Design the rib that stiffens the foot of a robot's post. Four stand round each post, one along each diagonal of the base; that makes 400 a year.

- Post: steel tube, 100 mm outside, 3 mm wall, welded upright on the base.
- Base: steel plate 15 mm thick. Along each diagonal it reaches 400 mm from the post's axis.
- Measured from the post's axis and the plate's top, the rib may reach 200 mm out and 200 mm up. A cable socket sits above that.
- The loaded robot weighs 65 kg. Just before tipping, all of it rests on the end of one diagonal, which bends the post's foot with 65 × 9.81 × 0.40 = 255 N m.
- The hands, over a metre up, should sway as little as possible.
- Feet and mops touch it. The stand is coated after welding.

Stiffness decides this rib. Without it, the plate bends freely from the post's wall at 50 mm out to the lobe's end at 400 mm. As the hands should sway as little as possible, the rib uses all its room. Ending 200 mm from the axis, it leaves 200 of those 350 mm free, and for the same load that length sags only (200/350)³ = 19% as much. A rib that ends at 172 mm would leave (228/350)³ = 28%, almost half as much again. The full height of 200 mm stiffens 45 mm more of the tube than a rib 155 mm high.

It is a triangle 150 mm long and 200 mm high, laser cut from 10 mm S235 like its neighbours, so it welds without trouble. Even if one rib took the whole 255 N m at the post, its 10 × 194 mm section above the cut corner would see 255,000 / 62,700 = 4 MPa.

The outer end is a 5 mm nose and the top a 2 mm flat, so neither runs out to a feather edge that would burn away in welding. The straight edge on the round tube leaves a gap of only 0.25 mm at the rib's faces, which the weld fills. A square inner corner would land on the weld round the post's foot, whose legs of 3 mm or more would hold the rib off tube and plate. That corner is therefore cut off by 6 mm each way; the rib's own welds then close the opening. Tumbling takes off the burr before coating.

The part in FreeCAD (millimetres):

```python
"""Gusset. x runs outward from the post's wall, 50 mm off the post's axis; y runs up from the plate's top, z through the thickness."""

import FreeCAD as App
import Part
from FreeCAD import Vector

POST_D = 100
GUSSET_T, GUSSET_H, GUSSET_REACH, GUSSET_NOSE = 10, 200, 200, 5
GUSSET_CORNER = 6  # cut off the inner corner, to clear the weld round the post's foot


def outline(points):
    vectors = [Vector(x, y, 0) for x, y in points]
    return Part.Face(Part.makePolygon(vectors + vectors[:1]))


reach = GUSSET_REACH - POST_D / 2
gusset = outline([(GUSSET_CORNER, 0), (reach, 0), (reach, GUSSET_NOSE), (2, GUSSET_H), (0, GUSSET_H), (0, GUSSET_CORNER)]).extrude(Vector(0, 0, GUSSET_T))

result = gusset
Part.show(result)
```
